Design the adapter between our robot's tool flange and the welding torch's collision sensor. It also holds the torch cable's swivel. Levels are from the flange face, outward.

The flange is 70 mm across, with a 42 H7 bore, six M4 threads on a 56 mm circle from 0°, and a 6 mm dowel on the same circle at 90° that stands out 6 mm. The swivel is an insulated cylinder of 36 mm that lies on the axis from 0 to 72 mm. It has a groove 6.4 mm wide and 1 mm deep at 26 mm, by which it can be held.

The sensor has an 80 mm flange, a 44 mm spigot 3 mm long, and M5 screws on a 62 mm circle at 30°, 150° and 270°. Its face may sit 35 to 50 mm out.

The tool weighs up to 8 kg. Peaks are 55 N m of bending and 22 N m of twist. Spatter is normal. Build rate: 400 a year.

All the interfaces share one axis, so I turn the mount from 6061 and anodise it black.

A 4 mm spigot centres it in the flange's 42 mm bore, and a reamed hole on the dowel fixes its angle. The body is 40 mm long, 82 mm across at the flange and 76 mm beyond. A 36 mm bore takes the swivel, and a 44 mm recess centres the sensor.

The six M4 screws go in from the sensor's side, down 8 mm holes that stop 12 mm above the flange. Each hole has 6 mm of metal to the bore and to the outside, and 2 mm where it passes the recess. In peak bending the worst screw sees 55 × 0.028 / (3 × 0.028²) = 655 N. The sensor's threads stand between these holes, 30° away.

An M6 set screw at 26 mm reaches the swivel's groove from outside. So the cable can be fitted first and locked when the mount is already on.

The model, in build123d:

```python
"""Torch mount. Levels run outward along z from the robot's wrist centre, so the flange face lies at z = 100."""

import math
from collections import namedtuple
from build123d import *

FLANGE_FACE = 100
STOCK = 3
LEAD_IN = 0.5
WIDE_SLIP = 0.09
PITCH = {3: 0.5, 4: 0.7, 5: 0.8, 6: 1, 8: 1.25, 10: 1.5, 12: 1.75, 16: 2}
CLEAR = {3: 3.4, 4: 4.5, 5: 5.5, 6: 6.6, 8: 9, 10: 11, 12: 13.5, 16: 18}
CUT = Mode.SUBTRACT
Facing = namedtuple("Facing", "side level u0 u1 v0 v1 wall", defaults=("v0",))  # open on all sides but the wall's
Pocket = namedtuple("Pocket", "side top level u0 u1 v0 v1 r", defaults=(10.5,))
Bore = namedtuple("Bore", "side top level d at fit", defaults=((0, 0), False))
Groove = namedtuple("Groove", "side top level d at", defaults=((0, 0),))  # in a bore
Holes = namedtuple("Holes", "side top spots d depth kind through pitch", defaults=("drill", True, 0))
Turned = namedtuple("Turned", "start outside bore grooves thread flares", defaults=((), (), None, (None, None)))  # (diameter, up to level) in turn


def tapped(side, top, spots, d, depth, through=False, pitch=0):
    return Holes(side, top, spots, d, depth, "tap", through, pitch or PITCH[d])


def point(side, level, u=0, v=0):
    return Vector({"X": (level, u, v), "Y": (u, level, v), "Z": (u, v, level)}[side[-1]])


def sign(side):
    return -1 if side[0] == "-" else 1


def seat(side, level, u=0, v=0, turn=0):
    """A place on a face: z looks out of the face, x runs along u."""
    return Plane(point(side, level, u, v), point(side, 0, 1, 0), point(side, sign(side))).location * Rot(0, 0, turn)


def polar(r, angle, at=(0, 0)):
    return at[0] + r * math.cos(math.radians(angle)), at[1] + r * math.sin(math.radians(angle))


def circle_of(count, pcd, start=0, at=(0, 0)):
    return [polar(pcd / 2, start + 360 * k / count, at) for k in range(count)]


def oblong(u0, u1, v0, v1, r=0):
    return [(u0, v0, r), (u1, v0, r), (u1, v1, r), (u0, v1, r)]


def corner_ways(corners):
    """Each corner with its radius, and the ways in and out of it."""
    spots = [Vector(c[0], c[1]) for c in corners]
    for k, c in enumerate(corners):
        yield spots[k], c[2] if len(c) > 2 else 0, (spots[k] - spots[k - 1]).normalized(), (spots[(k + 1) % len(spots)] - spots[k]).normalized()


def outline(plane, corners):
    """The sketch of a polygon (u, v) or (u, v, corner radius)."""
    turns = []
    for p, r, a, b in corner_ways(corners):
        half = math.radians(a.get_angle(b)) / 2
        middle = p + (b - a).normalized() * (r / math.cos(half) - r) if r else p
        turns.append((p - a * r * math.tan(half), middle, p + b * r * math.tan(half)))
    with BuildSketch(plane) as sketch:
        with BuildLine():
            for before, turn in zip(turns[-1:] + turns, turns):
                if (turn[0] - before[2]).length > 1e-6:
                    Line(before[2], turn[0])
                if (turn[2] - turn[0]).length > 1e-6:
                    ThreePointArc(*turn)
        make_face()
    return sketch.sketch


def slab(axis, corners, start, end, draft=0, mode=Mode.ADD):
    """An outline extruded along an axis from one level to another."""
    way = point(axis, math.copysign(1, end - start))
    face = outline(Plane(point(axis, start), point(axis, 0, 1, 0), point(axis, -1 if axis == "Y" else 1)), corners).face()
    extrude(face if face.normal_at().dot(way) > 0 else -face, abs(end - start), taper=draft, mode=mode)


def spun(axis, corners, at=(0, 0), mode=Mode.ADD):
    """A section (radius, level) revolved about an axis."""
    centre, across, along = point(axis, 0, *at), point(axis, 0, 1, 0), point(axis, 1)
    revolve(outline(Plane(centre, across, across.cross(along)), corners), Axis(centre, along), mode=mode)


def rod(axis, d, start, end, at=(0, 0), draft=0, mode=Mode.ADD):
    tip = d / 2 - abs(end - start) * math.tan(math.radians(draft))
    spun(axis, [(0, start), (d / 2, start), (tip, end), (0, end)], at, mode)


def hole_section(h):
    """Half the section of one hole, down from its mouth."""
    r = h.d / 2
    if h.kind == "sunk":
        return [(0, 0), (r, 0), (r, -h.depth), (0, -h.depth - 0.6 * r)]
    if h.through or h.kind == "flat":
        return [(0, 0), (r, 0), (r, -h.depth), (0, -h.depth)]
    if h.kind == "drill":
        return [(0, 0), (r, 0), (r, -h.depth), (0, -h.depth - r * math.tan(math.radians(20)))]
    core, deep = (r - h.pitch / 2, h.depth + 2.5 * h.pitch) if h.kind == "tap" else (r - 0.1, h.depth + 1)
    return [(0, 0), (r, 0), (r, -h.depth), (core, -h.depth), (core, -deep), (0, -deep - core * math.tan(math.radians(20)))]


def machine(cuts):
    """Cuts faces, pockets, bores and holes into the part that is being built."""
    for c in cuts:
        axis, out = c.side[-1], sign(c.side)
        if isinstance(c, Facing):
            slab(axis, oblong(c.u0, c.u1, c.v0, c.v1), c.level, c.level + out * 3 * STOCK, mode=CUT)
        elif isinstance(c, Pocket):
            slab(axis, oblong(c.u0, c.u1, c.v0, c.v1, c.r), c.level, c.top, mode=CUT)
        elif isinstance(c, Groove):
            rod(axis, c.d, c.top, c.level, c.at, mode=CUT)
        elif isinstance(c, Bore):
            mouth = [(c.d / 2, c.top - out * LEAD_IN), (c.d / 2 + LEAD_IN, c.top)] if c.fit else [(c.d / 2, c.top)]
            spun(axis, [(0, c.level), (c.d / 2, c.level), *mouth, (0, c.top)], c.at, CUT)
        else:
            hole = revolve(outline(Plane.XZ, hole_section(c)), Axis.Z, mode=Mode.PRIVATE)
            with Locations(*[seat(c.side, c.top, *spot) for spot in c.spots]):
                add(hole, mode=CUT)


def stepped(start, steps, outward):
    """The line (radius, level) along a stepped shaft or bore, with a lead-in on each edge that stands out."""
    line = []
    for k, (d, end) in enumerate(steps):
        for level, other, way in ((start, k - 1, 1), (end, k + 1, -1)):
            drop = outward * (d - steps[other][0]) / 2 if 0 <= other < len(steps) else 1
            edge = [(d / 2 - outward * LEAD_IN, level), (d / 2, level + way * LEAD_IN)][::way]
            line += edge if drop > LEAD_IN + 0.2 and end - start > 2 * LEAD_IN else [(d / 2, level)]
        start = end
    return line


def bore_line(t):
    """The line along a turned piece's bore. A bell mouth takes the place of an end's lead-in."""
    line = stepped(t.start, t.bore, -1)
    for flare, way in zip(t.flares, (1, -1)):
        if flare:
            (_, face), (r, _), angle = *line[:2], math.asin(flare.length / flare.radius)
            throat = face + way * flare.length
            line[:2] = [(r + flare.radius * (1 - math.cos(angle)), face), (r, throat - way * flare.radius * math.tan(angle / 2), flare.radius), (r, throat)]
        line.reverse()
    return line


def turn(t):
    """Revolves a turned piece about z."""
    inside = bore_line(t) or [(0, t.start), (0, t.outside[-1][1])]
    spun("Z", stepped(t.start, t.outside, 1) + inside[::-1])
    for d, start, end in t.grooves:
        spun("Z", oblong(d / 2, d, start, end), mode=CUT)


FLANGE_SCREWS, FLANGE_PIN = circle_of(6, 56), [polar(28, 90)]
MOUNT_FACE = 140
SENSOR_SCREWS = circle_of(3, 62, 30)
CABLE_WAY = 36
SENSOR_SPIGOT = 44
SWIVEL_SCREW_AT = 126
TORCH_MOUNT = Turned(FLANGE_FACE - 4, [(42 - WIDE_SLIP, FLANGE_FACE), (82, 112), (76, MOUNT_FACE)], [(CABLE_WAY, MOUNT_FACE - 4), (SENSOR_SPIGOT, MOUNT_FACE)])
TORCH_MOUNT_CUTS = [
    Holes("+Z", MOUNT_FACE, FLANGE_SCREWS, 8, 28, "flat"),
    Holes("+Z", 112, FLANGE_SCREWS, CLEAR[4], 12),
    tapped("+Z", MOUNT_FACE, SENSOR_SCREWS, 5, 12),
    Holes("-Z", FLANGE_FACE, FLANGE_PIN, 6, 7, "ream", False),
]
TORCH_MOUNT_JIG_CUTS = [tapped("+Y", 38, [(0, SWIVEL_SCREW_AT)], 6, 20.5, True)]

with BuildPart() as mount:
    turn(TORCH_MOUNT)
    machine(TORCH_MOUNT_CUTS + TORCH_MOUNT_JIG_CUTS)

result = mount.part
```
